Two electric actuators raise the boom of a glazing robot. This part takes their push at the bottom and spreads it into the chassis.

Requirements, with the floor plate's top face and the chassis middle as datum:
- Each actuator pushes down with 16 kN, 105 mm either side of the middle, leaning up to 7° fore or aft.
- Each stands in a pair of welded lugs, 60 mm long fore and aft and 10 mm thick, centred 20.5 mm either side of the actuator's line.
- The actuator pins lie 87 mm above the floor plate. A flag on each pin must rest on a flat face 37 mm below the pin's axis.
- Side plates stand 364 mm apart; the floor plate is 8 mm thick. Both can be welded to.
- Batteries begin 64 mm behind the pins. Their frame, 5 mm high and welded to the floor plate, begins 56 mm behind the pins.
- Quantity: 60 a year.

The pin flags put the top face 50 mm above the floor plate, and the lugs need at least 60 mm of length to stand on. A stock hollow section of 80 x 50 x 5 mm in S355 gives both, with 10 mm for the weld at each end of a lug, 24 mm left to the batteries and 16 mm to their frame. It is sawn to 364 mm and welded between the side plates and to the floor.

Without any help from the floor, each 16 kN acts 77 mm from a side plate. That is 1.23 kN m, or about 70 MPa in the section, so a thicker wall would gain nothing.

The side plates close both ends of the tube. A 6 mm vent in the middle of its front face lets the hot air out while the last seam is welded.

The model, in FreeCAD:

```python
"""Foot beam, drawn about its own centre, 25 mm above the floor plate: x is forward, y up and z across the chassis."""

import FreeCAD as App
import Part
from FreeCAD import Vector

INSIDE = 182
FOOT_BEAM = (80, 50, 5)


def rounded(wide, high, radius):
    """A bar along z, centred on the origin, with its four long edges rounded."""
    bar = Part.makeBox(wide, high, 2 * INSIDE, Vector(-wide / 2, -high / 2, -INSIDE))
    long_edges = [e for e in bar.Edges if abs(e.CenterOfMass.z) < 1e-6]
    return bar.makeFillet(radius, long_edges)


def box_section(wide, high, wall):
    """A cold-formed hollow section, EN 10219."""
    outside = rounded(wide, high, 2 * wall)
    inside = rounded(wide - 2 * wall, high - 2 * wall, wall)
    return outside.cut(inside)


def cross_beam(wide, high, wall):
    vent = Part.makeCylinder(3, 2 * wall + 2, Vector(wide / 2 - wall - 1, 0, 0), Vector(1, 0, 0))
    return box_section(wide, high, wall).cut(vent)


result = cross_beam(*FOOT_BEAM)
Part.show(result)
```
